- Purpose: a white cover that hides the porcelain holder of a candle bulb in a ceiling lantern.
- Datum: the outer face of its closed end, on the lamp's axis.
- It is clamped at that end between an arm's 14.4 mm round face outside and a 15 mm toothed washer inside. A 10.3 mm threaded nipple passes through.
- The holder with its paper insulator is 19.2 mm across. Its mouth is 46 mm from the datum and should not show from the side.
- The bulb's glass starts to widen just past the mouth, so the cover can't reach far beyond it.
- A flat plate passes at 45 degrees, 12.8 mm from the datum; anything up to 30 mm across clears it.
- Warm from a 40 W bulb, and touched when bulbs are changed. If it conducts, it must be earthed through the clamp.
- 80,000 a year.

Metal stands the bulb's heat. A cup with one closed end can be a tube with a welded disc or a single drawn piece. Drawing leaves no seam to clean up before painting, and 80,000 a year pays for the tools. The steel is DC01, 0.5 mm thick, powder coated.

The cup is 22 mm across and 47 mm long. That leaves 1.8 mm on diameter round the insulator before paint, and covers the holder's mouth by 1 mm without reaching the wide part of the bulb.

Such a cup needs a blank of about 68 mm, three times its own diameter. That is too much for one draw, so it takes four stages with an anneal. The 3.5 mm bottom radius eases the metal's flow and still leaves a 15 mm flat inside for the washer.

A 10.5 mm hole passes the nipple. The washer's teeth cut through the paint and earth the cup.

The model, in CadQuery:

```python
"""Sleeve."""

import cadquery as cq

IPS_CLEAR = 10.5
SLEEVE_D, SLEEVE_L, SLEEVE_R = 22, 47, 3.5
SLEEVE_T = 0.5

sleeve = (
    cq.Workplane("XY")
    .circle(SLEEVE_D / 2)
    .extrude(SLEEVE_L)
    .faces("<Z")
    .edges()
    .fillet(SLEEVE_R)
    .faces(">Z")
    .shell(-SLEEVE_T)
    .faces("<Z")
    .workplane(origin=(0, 0, 0))
    .hole(IPS_CLEAR)
)

result = sleeve
```
